- Weather cover for the neck of a camera turret, which holds a motor drive and leads. Two covers enclose it, front and rear.
- The neck is two upright aluminium side plates, 9.5 mm thick, whose outer faces are 357 mm apart. Datum: the tilt axis, midway between them.
- Each plate is 156.2 mm wide. It runs from 173 mm below the axis to 74.1 above, with its top corners cut off by 42 mm at 45°.
- Each plate's front and rear edges have M4 threads at 20 and 140 mm below the axis.
- A floor, 9.5 mm thick, joins the plates at their foot. Its front and rear edges lie 0.3 mm inside the plates' edges.
- The camera head tilts round the neck; its inside comes within 91 mm of the axis.
- A fixed plate lies 2.5 mm below the neck, which pans over it.
- Rain and dust. 24 covers a year.

Here the moving head sets the outline. Wrapped over the side plates, the cover's outermost corner lies 80 mm out and 34 mm up, or 87 mm from the tilt axis. The head's inside passes at 91, so about 4 mm remain. The sheet therefore has to be thin and follow the cut-off corners closely; a square top corner would stand 110 mm out and jam the head.

Aluminium 5052-H32 of 1.9 mm does this with two 45° bends. It carries no load beyond its own shape, and the bends stiffen its 357 mm span between the plates.

Each cover runs from the neck's foot up one side and over to the middle of the top, where the two meet with a 0.4 mm gap. Split there, both are the same part turned half round. Four 4.5 mm holes match the M4 threads. The lower edge ends level with the neck, so it keeps the 2.5 mm over the fixed plate.

Fitted dry, the covers would let in rain and dust: the 0.4 mm gap lies open above the drive, and the sheet stands 0.8 mm off the plates' cut-off corners and 0.3 mm off the floor's edges. Both covers are therefore bedded in silicone sealant along the edges of the plates and the floor. It is a neutral-curing grade, which doesn't attack aluminium or the drive's contacts. The same sealant fills the top gap and covers it with a flat bead, 10 mm wide and 1 mm high, which stays about 14 mm clear of the head. At the foot it is wiped flush, to keep the 2.5 mm over the fixed plate. Whoever opens the neck later has to cut the sealant and bed the covers afresh.

CAD program (OpenSCAD, mm):

```openscad
// Neck cover. One of two halves that meet on top, bedded in silicone sealant that also closes the gap between them.

$fn = 96;

THIN = 1.9;
THICK = 9.53;
CLEAR_M4 = 4.5;
TURRET_PAN_Z = 1292;
TURRET_TILT_Z = 1465;
NECK_X = 181;
NECK_Y = 80;
NECK_TOP = 76;
DRIVE_SEAT = -12;

WALL_TOP = DRIVE_SEAT + THICK;
NECK_H = TURRET_TILT_Z - TURRET_PAN_Z;
SCREW_X = NECK_X + DRIVE_SEAT + THICK / 2;
SCREW_Z = [-140, -20];

CHAMFER = 42;
BEND_R = 2;      // inside radius of the bends
HALF_GAP = 0.2;  // from the middle to the edge on top
RUNOUT = 20;     // outline beyond the trimmed ends
eps = 0.01;

x = NECK_X + WALL_TOP;

// Outer face of the neck in y and z, running past both ends of the sheet.
module neck_section(y, top) {
    polygon([
        [-RUNOUT, -NECK_H - RUNOUT],
        [y, -NECK_H - RUNOUT],
        [y, top - CHAMFER],
        [y - CHAMFER, top],
        [-RUNOUT, top]
    ]);
}

// Bent sheet, with its metal inside the outline.
module sheet_profile() {
    intersection() {
        difference() {
            offset(r = BEND_R + THIN) offset(delta = -BEND_R - THIN)
                neck_section(NECK_Y, NECK_TOP);
            offset(r = BEND_R) offset(delta = -BEND_R - THIN)
                neck_section(NECK_Y, NECK_TOP);
        }
        translate([HALF_GAP, -NECK_H])
            square([NECK_Y + RUNOUT, NECK_H + NECK_TOP + RUNOUT]);
    }
}

module neck_cover_screws(d, depth) {
    for (sx = [1, -1], z = SCREW_Z)
        translate([sx * SCREW_X, NECK_Y + eps, z])
            rotate([90, 0, 0])
                cylinder(d = d, h = depth + 2 * eps);
}

difference() {
    rotate([90, 0, 90])
        linear_extrude(height = 2 * x, center = true)
            sheet_profile();
    neck_cover_screws(CLEAR_M4, THIN);
}
```
